- The clear front of a chiller's controller: users read a display through it and touch three keys on it.
- Datum: centre of the seat, right and up positive.
- Seat: a pocket 144.4 × 70.4 mm with 1 mm corner radii, 1.7 mm deep. Black double-sided tape, 0.2 mm thick, covers its floor except at the display and the light ring. The front should end flush with the pocket's rim.
- Display: visible area 57 × 39 mm at (-31, 0).
- Touch keys: capacitive pads of 9.5 × 10.5 mm behind the plate, at (20.5, 17.5), (49.5, 17.5) and (20.5, -12.5). The user must see where they are.
- A light ring, 32 mm across, comes through at (49.5, -12.5), flush with the front.
- Finger pressure only. Wet gloves and splashes of water and glycol: no liquid may enter at display or keys.
- Production: 1,500 a year.

Capacitive pads sense a finger through an insulator, so the keys need no holes. The plate is therefore unbroken over display and keys, and splashes stay outside. Its only opening is for the light ring, 32.4 mm across, which leaves 0.2 mm all round.

Clear acrylic serves for both jobs: it shows the display and does not screen the pads. The plate is 1.5 mm thick, which with 0.2 mm of tape fills the 1.7 mm pocket and brings the front flush. At 144 × 70 mm it has 0.2 mm of play on each side.

A frame of 12 × 13 mm marks each key. Its line is 0.45 mm wide, so the inside measures 11.1 × 12.1 mm and surrounds the pad with 0.8 mm to spare. The frames are engraved 0.3 mm deep, so wiping does not remove them.

The plate is flat, so a laser cuts the outline and engraves the frames without a mould.

CAD program (build123d, mm):

```python
"""Face plate."""

from build123d import *

CUT = Mode.SUBTRACT
FACE = (144, 70)
FACE_T = 1.5
KEYS = [(20.5, 17.5), (49.5, 17.5), (20.5, -12.5)]
KEY_FRAME = (12, 13)
KNOB_AT = (49.5, -12.5)
RING_D = 32
TICK_W = 0.45
ENGRAVED = 0.3

with BuildPart() as part:
    with BuildSketch():
        RectangleRounded(*FACE, 1)
        with Locations(KNOB_AT):
            Circle(RING_D / 2 + 0.2, mode=CUT)
    extrude(amount=FACE_T)
    with BuildSketch(Plane.XY.offset(FACE_T)), Locations(*KEYS):
        Rectangle(*KEY_FRAME)
        Rectangle(KEY_FRAME[0] - 2 * TICK_W, KEY_FRAME[1] - 2 * TICK_W, mode=CUT)
    extrude(amount=-ENGRAVED, mode=CUT)

result = part.part
```
